- Job: one of two long members of a robot stand's top frame. It carries the ends of two cross rails, on which the robot's foot stands.
- Section, fixed by the stand's building set: 80 x 80 mm, two slots a side, 40 mm apart, 8.2 mm wide at the mouth.
- Length: between 560 and 650 mm.
- Cross rails meet its inner side square, with centres 400 and 520 mm from the front end.
- Each cross rail end brings four M8 button screws with clamp plates, on a 40 mm square about its centre. The plates slide into the slots. The screws take a 5 mm hex key and are tightened from the outer side, in line.
- Load: in an emergency stop, up to 3.0 kN, up or down, from a cross rail's end.
- The same piece should serve left and right.
- Coolant mist; 3,000 a year.

The section is given, so the work lies in the length and in the way for the key. I saw stock profile in 6063-T6 to 600 mm, drill it and anodise it against coolant.

Eight holes of 7 mm let the 5 mm key through. They lie 380, 420, 500 and 540 mm from the front end, in both slot lines, which puts four of them opposite each cross rail's screws.

Each hole is centred on a slot. The slot's mouth is 8.2 mm wide, so the drill passes between the lips and leaves them whole for the clamp plates. It cuts only the slot floors and the webs behind them.

The holes run through the full 80 mm. Turned half round about its length, the rail therefore fits the other side, and one drilling set-up covers all 3,000.

The part in CadQuery (millimetres):

```python
"""Side rail."""

import math
import cadquery as cq

RAIL, SLOT_PITCH, SLOT_W, SLOT_LIP, SLOT_ROOM, SLOT_DEEP = 80, 40, 8.2, 4.3, 20, 12.5
SIDE_RAIL_L = 600
STAND_BACK = 120
CROSS_RAIL_Y = (40, -80)
KEY_HOLE = 7


def polar(r, angle):
    return r * math.cos(math.radians(angle)), r * math.sin(math.radians(angle))


def bolt_circle(pcd, count):
    """Even places on a circle; they straddle the x axis."""
    return [polar(pcd / 2, (k + 0.5) * 360 / count) for k in range(count)]


def rail_section():
    """Outline and voids of the profile."""
    half, lip, floor = RAIL / 2, RAIL / 2 - SLOT_LIP, RAIL / 2 - SLOT_DEEP
    flank = [(SLOT_W / 2, half), (SLOT_W / 2, lip), (SLOT_ROOM / 2, lip), (SLOT_ROOM / 2, lip - 3.2), (5, floor)]
    side = [(half - 2, half)]
    for middle in (SLOT_PITCH / 2, -SLOT_PITCH / 2):
        side += [(middle + u, v) for u, v in flank] + [(middle - u, v) for u, v in reversed(flank)]
    side.append((2 - half, half))
    void = [(14, 14), (14, 24), (7.5, 31), (7.5, half - 2.5), (-7.5, half - 2.5), (-7.5, 31), (-14, 24)]
    corner = [(32.5, 32.5), (37.5, 32.5), (37.5, 37.5), (32.5, 37.5)]
    core = [(SLOT_PITCH / 2 + u, SLOT_PITCH / 2 + v) for u, v in bolt_circle(6.8, 12)]
    quarters = lambda points: [[(u * c - v * s, u * s + v * c) for u, v in points] for c, s in ((1, 0), (0, 1), (-1, 0), (0, -1))]
    return sum(quarters(side), []), [sum(quarters(void), []), *quarters(corner), *quarters(core)]


def make_rail(length):
    outline, voids = rail_section()
    section = cq.Workplane("XY").polyline(outline).close()
    for void in voids:
        section = section.polyline(void).close()
    return section.extrude(length)


RAIL_CORES = bolt_circle(SLOT_PITCH * math.sqrt(2), 4)


def tie_face(y):
    """The outer side of a side rail, opposite the cross rail at y."""
    return cq.Workplane("YZ", origin=(RAIL / 2, 0, SIDE_RAIL_L - STAND_BACK + y))


rail = make_rail(SIDE_RAIL_L)
for y in CROSS_RAIL_Y:  # the key reaches the cross rail's screws through these
    rail = rail.cut(tie_face(y).pushPoints(RAIL_CORES).circle(KEY_HOLE / 2).extrude(-RAIL))

result = rail
```
